- A post that keeps a wheel's compression spring upright and holds its upper end down, on a small indoor robot.
- Datum: the top face of a 4 mm base plate, which has a 5.5 mm hole under the post.
- The spring's cap, a 4 mm washer with a 5.5 mm hole, must sit with its underside 102 mm above the datum.
- Between them a swing arm moves up and down. The post passes through its slot, 11 mm wide and 22 mm long.
- The spring's bore is 17 mm at the least. A rubber sleeve, made to suit the post, grips its top 38 mm as a bump stop.
- Load: the spring pushes the cap upward with up to 600 N at full travel; allow 1,000 N with a blow on the bump stop.
- 600 are needed a year.

This is a tie rod more than a column: the spring pushes the cap up, and the post holds it to the plate. A 10 mm aluminium bar fits the 11 mm slot with half a millimetre a side, and leaves the spring free.

Both ends are tapped M5, to suit the 5.5 mm holes, with 12 mm of full thread. A 12 mm screw through 4 mm of plate or cap engages by 8 mm. Around the thread there remain 78.5 − 19.6 = 59 mm² of metal, so 1,000 N gives about 17 MPa.

The length is 102 mm, from the plate to the cap. There are no shoulders or grooves, so the post is sawn from round bar, faced to length, tapped in a jig and tumbled. Either end can go down.

CAD program (FreeCAD, mm):

```python
"""Spring guide."""

import FreeCAD as App
import Part
from FreeCAD import Vector

UP = Vector(0, 0, 1)
DOWN = Vector(0, 0, -1)
PITCH = {3: 0.5, 4: 0.7, 5: 0.8, 6: 1, 8: 1.25, 10: 1.5, 12: 1.5, 16: 1.5}
BASE_TOP = 38
WHEEL_D = 140
AXLE_Z = WHEEL_D / 2
ARM_H = 28
SPRING_L = 56
GUIDE_D = 10


def tapped(shape, d, start, way, depth):
    """Blind threads, drilled three pitches deeper."""
    core = round(d - PITCH[d] + 0.01, 1)
    drilled = depth + 3 * PITCH[d]
    thread_hole = Part.makeCylinder(d / 2, depth, start, way)
    core_hole = Part.makeCylinder(core / 2, drilled, start, way)
    tip = Part.makeCone(core / 2, 0, 0.3 * core, start + way * drilled, way)
    return shape.cut(thread_hole).cut(core_hole).cut(tip)


d = GUIDE_D
length = AXLE_Z + ARM_H / 2 + SPRING_L - BASE_TOP
thread = 5
depth = 12

post = Part.makeCylinder(d / 2, length)
post = tapped(post, thread, Vector(0, 0, 0), UP, depth)
post = tapped(post, thread, Vector(0, 0, length), DOWN, depth)

result = post.removeSplitter()
Part.show(result)
```
